Closes the rear end of a small air cylinder for good; it is opened only for repair.

- Seat in the aluminium body: 18 mm bore.
- Inner limit: a shoulder where the bore narrows to 17 mm.
- Outer limit: an 18 mm bore circlip, whose inner face lies 5.5 mm from that shoulder.
- Pressure: up to 0.7 MPa from inside, rising and falling once a second. No leakage.
- The piston may touch the inner face lightly when the gripper runs without jaws.
- It is pushed in by hand from the rear, past the circlip's groove.
- Number: 400 a year.

A plain disc does this, turned from 6061-T6 bar and anodised like its seat. It is 17.96 mm in diameter, so it slides in by hand, and 5.5 mm long to fill the space between shoulder and circlip.

An O-ring of 15.5 x 1.5 seals it. The groove's floor is 15.6 mm, which leaves 1.2 mm to the seat's wall and squeezes the cord by 0.3 mm, or 20%. At 2 mm wide the groove leaves the rubber room to spread. It lies in the middle of the length, so the cover fits either way round.

The thrust on the circlip is 0.7 x 254 = 178 N, small for a ring of this size. Both rims have a 0.3 mm chamfer to start them in the bore. The disc stays solid, because hollowing it would save only a gram or two.

CAD program (CadQuery, mm):

```python
"""Head cover."""

import cadquery as cq

SEAT_D, SEAT_DEPTH = 18, 8.8
CLIP_GROOVE_Y = 2.2
CLIP_GROOVE_W = 1.1
FIT = 0.04  # running clearance, taken off each shaft
CHAMFER = 0.3
COVER_Y = CLIP_GROOVE_Y + CLIP_GROOVE_W
COVER_L = SEAT_DEPTH - COVER_Y
COVER_GROOVE_D, COVER_GROOVE_Z, COVER_GROOVE_W = 15.6, 1.75, 2


def seal_groove(d, z, width):
    """The room of a square groove whose floor has that diameter."""
    return cq.Workplane("XY", origin=(0, 0, z)).circle(d).circle(d / 2).extrude(width)


d, groove = SEAT_D - FIT, seal_groove(COVER_GROOVE_D, COVER_GROOVE_Z, COVER_GROOVE_W)
cover = (
    cq.Workplane("XY")
    .circle(d / 2)
    .extrude(COVER_L)
    .edges("%CIRCLE")
    .chamfer(CHAMFER)
    .cut(groove)
)

result = cover
```
